One propeller, turning anticlockwise seen from above, for a four-rotor drone: 6,000 a year. It must lift 10 N on a motor that gives 0.154 N m continuously and reaches about 9,300 rpm under load.

It is fixed to an aluminium nut that screws onto the motor. Heights are from the nut's lower face, which alone may bear on the motor's 12 mm seat. The nut's body is 9 mm across and knurled, with a groove 0.5 mm deep from 4 to 6 mm up. Above 11 mm it widens to an 11 mm cap.

The next rotors' axes are 318 mm away, and their discs should stay at least 25 mm from this one. The drone's body begins 134 mm from the axis, and air blown on it is lost. Imbalance shakes the whole craft, so each piece must allow correction.

A large disc lifts with the least power, so the propeller takes the room up to the body: 254 mm across leaves 7 mm there and 64 mm to the next disc. The pitch is about 115 mm at 95 mm radius. Lift and torque at that pitch are to be tested.

Twisted blades at this volume call for injection moulding. PA6-GF30 is stiff enough for thin sections and is moulded straight round the nut, where knurl and groove lock it against turning and pulling off.

The hub is 14.5 mm across and starts 0.8 mm above the nut's face, so neither plastic nor a gate mark can tilt the propeller on its seat. The chord is widest, about 30 mm, at 27 mm radius and narrows outward. Noses are round, and trailing edges are 0.5 mm thick so that the mould fills. Each piece is balanced on its nut by scraping the underside of the heavier blade.

CAD program (CadQuery, mm):

```python
"""Propeller CCW. Each one is balanced on its nut by scraping the heavier blade's underside"""

import cadquery as cq

HUB_D, HUB_H = 14.5, 11
HUB_RELIEF = 0.8  # the propeller seats on its nut's turned face, and the sprue's stub under the hub stays clear of the motor
NUT_D = 9
NUT_GROOVE, NUT_GROOVE_DEPTH = (4, 6), 0.5  # anchors the nut in the hub
TRAILING_EDGE = 0.5  # the thinnest land that the mould fills
AEROFOIL = [(0, 0, 0), (0, 0, 0.45), (0.2, 1.5, 0.7), (0.95, 0.9, 0.35), (1, 0, 0)]
BLADE = [(5, 4, -4, 9, 4.6, 3.6, 0), (11, 6.8, -7.6, 9.8, 3.8, 3, 0.3), (19, 9.2, -15, 10.2, 2.4, 2.5, 0.8), (27, 10.3, -18.7, 10.4, 1.7, 2.3, 1.1),
         (36, 10.4, -18, 10.5, 2, 2.1, 1.2), (50, 9.6, -15.6, 10.5, 3.3, 1.9, 1.1), (72, 8.1, -12, 10.4, 5.4, 1.65, 0.9), (95, 6.5, -8.5, 10.2, 7.3, 1.4, 0.6),
         (108, 5.6, -6.5, 10.1, 8.1, 1.3, 0.5), (117, 4.9, -5.2, 10, 8.5, 1.2, 0.4), (123, 3.4, -4.4, 9.8, 8.7, 1.1, 0.3), (127, -0.2, -3.8, 9.3, 8.8, 1, 0.1)]


def turned(profile):
    """A solid of revolution about z from (radius, z) corners."""
    return cq.Workplane("XZ").polyline(profile).close().revolve(360, (0, 0, 0), (0, 1, 0))


def blade_face(row, side):
    """Control points of a section's upper (1) or lower (-1) face, from the nose to the trailing edge."""
    radius, y0, y1, z0, z1, thick, camber = row
    return [cq.Vector(radius, y0 + (y1 - y0) * s, z0 + (z1 - z0) * s + camber * arch + side * (thick * full + TRAILING_EDGE * s / 2)) for s, arch, full in AEROFOIL]


def nut_groove():
    r, (low, high) = NUT_D / 2, NUT_GROOVE
    return [(r, low), (r - NUT_GROOVE_DEPTH, low), (r - NUT_GROOVE_DEPTH, high), (r, high)]


sections = []
for row in BLADE:
    upper, lower = blade_face(row, 1), blade_face(row, -1)
    sections.append(cq.Wire.assembleEdges([cq.Edge.makeBezier(upper), cq.Edge.makeLine(upper[-1], lower[-1]), cq.Edge.makeBezier(lower[::-1])]))
blade = cq.Workplane(obj=cq.Solid.makeLoft(sections))

r, waist, bore = HUB_D / 2, (BLADE[0][3] + BLADE[0][4]) / 2, NUT_D / 2
propeller = (
    turned([(bore, HUB_RELIEF), (r - 0.6, HUB_RELIEF), (r - 0.2, HUB_RELIEF + 0.4), (r, waist), (r - 0.2, HUB_H - 0.8), (r - 1, HUB_H), (bore, HUB_H), *nut_groove()[::-1]])
    .union(blade)
    .union(blade.rotate((0, 0, 0), (0, 0, 1), 180))
)

result = propeller
```
